A control box has to swivel through 70° on a fixed tubular post of 60 mm outside and 44 mm inside diameter, with a cable bundle 20 mm thick passing through the pivot. The box's floor has a 30 mm hole and four 5.5 mm holes on a 74 mm circle round it; measured down from the post's rim, an M8 stop screw enters at 34 mm, its tip 18.85 mm from the axis, and a hand-tightened M8 clamp screw at 54 mm. Both enter from the post's back, and the box swings from facing straight to the front to 70° anticlockwise, seen from above. Somebody may lean on the box with 300 N, 285 mm above its floor, and forty pivots are needed each year.

The pivot carries the box, guides it, limits its swing and lets the cables through. It is turned in one piece from S235, with a 90 mm flange on a 43.7 mm shank and a 30 mm bore, and zinc-plated.

The flange rests on the post's rim and takes the weight. It is 6 mm thick, which gives the four M5 threads seven turns. The shank reaches 64 mm into the post, past both screws, with 0.15 mm of play all round. The bore's lower edge is rounded by 1 mm, because the cables rub on it as the box swings, and a sharp edge would cut into their jackets.

A groove 8.3 mm wide and 3.5 mm deep runs part of the way round, and its ends stop the M8 screw after 70°, before the cables are twisted further. Under its floor 3.35 mm of wall remain, and the drill points at its ends stop 0.8 mm short of the bore.

Leaning gives 300 N × 291 mm = 87 N m. At the groove's floor, a ring of 36.7 by 30 mm, that is 33 N/mm².

CAD program (CadQuery, mm):

```python
"""Box spigot.

z = 0 is the flange's top, 6 mm above the post's rim. The box's front lies toward -y.
BOX_TURN is how far the box usually stands turned from the front, anticlockwise; BOX_SWING counts from there.
"""

from math import degrees
import cadquery as cq

O, Z = (0, 0, 0), (0, 0, 1)

POST_D = 60
POST_WALL = 8
BOX_TURN = 24
BOX_SWING = (-24, 46)
SPIGOT, SPIGOT_FLANGE, SPIGOT_SCREWS, SPIGOT_GROOVE = 70, (90, 6), (74, 4, 45), -40
SPIGOT_D = POST_D - 2 * POST_WALL - 0.3
SPIGOT_BORE = 30
BORE_ROUND = 1  # radius of the bore's lower edge, on which the cables rub
SPIGOT_STOP = SPIGOT_D, SPIGOT_GROOVE, 8, 3.5, *[90 - BOX_TURN - angle for angle in BOX_SWING[::-1]]  # shaft, place, screw, depth, angles


def groove_ends(d, first, last):
    """Where both ends of a stop groove are drilled, 0.4 wider than the screw."""
    spare = degrees(0.4 / d)
    return first + spare, last - spare


def stop_groove(d, z, screw, deep, *angles):
    """A groove round a shaft of diameter d, in which the tip of a screw runs between two angles."""
    first, last = groove_ends(d, *angles)
    groove = (
        cq.Workplane("XZ")
        .moveTo(d / 2, z)
        .rect(2 * deep, screw + 0.3)
        .revolve(last - first, (0, 0, 0), (0, 1, 0))
        .rotate(O, Z, first)
    )
    drill_d = screw + 0.4
    drill = (
        cq.Workplane("XZ", origin=(0, 0, z))
        .moveTo(d / 2, 0)
        .lineTo(d / 2, drill_d / 2)
        .lineTo(d / 2 - deep, drill_d / 2)
        .lineTo(d / 2 - deep - 0.3 * drill_d, 0)
        .close()
        .revolve(360, (0, 0, 0), (1, 0, 0))
    )
    return groove, drill.rotate(O, Z, first), drill.rotate(O, Z, last)


def make_box_spigot():
    flange_d, flange_t = SPIGOT_FLANGE
    screw_circle, count, start = SPIGOT_SCREWS
    body = (
        cq.Workplane("XZ")
        .polyline([
            (SPIGOT_BORE / 2, -SPIGOT),
            (SPIGOT_D / 2 - 1, -SPIGOT),
            (SPIGOT_D / 2, -SPIGOT + 1),
            (SPIGOT_D / 2, -flange_t),
            (flange_d / 2, -flange_t),
            (flange_d / 2, -1),
            (flange_d / 2 - 1, 0),
            (SPIGOT_BORE / 2, 0),
        ])
        .close()
        .revolve(360, (0, 0, 0), (0, 1, 0))
        .faces("<Z")
        .edges(cq.selectors.RadiusNthSelector(0))  # the bore's, not the shank's
        .fillet(BORE_ROUND)
    )
    for tool in stop_groove(*SPIGOT_STOP):
        body = body.cut(tool)
    screws = (
        cq.Workplane("XY")
        .polarArray(screw_circle / 2, start, 360, count)
        .circle(5 / 2)
        .extrude(-flange_t)
    )
    return body.cut(screws)


result = make_box_spigot()
```
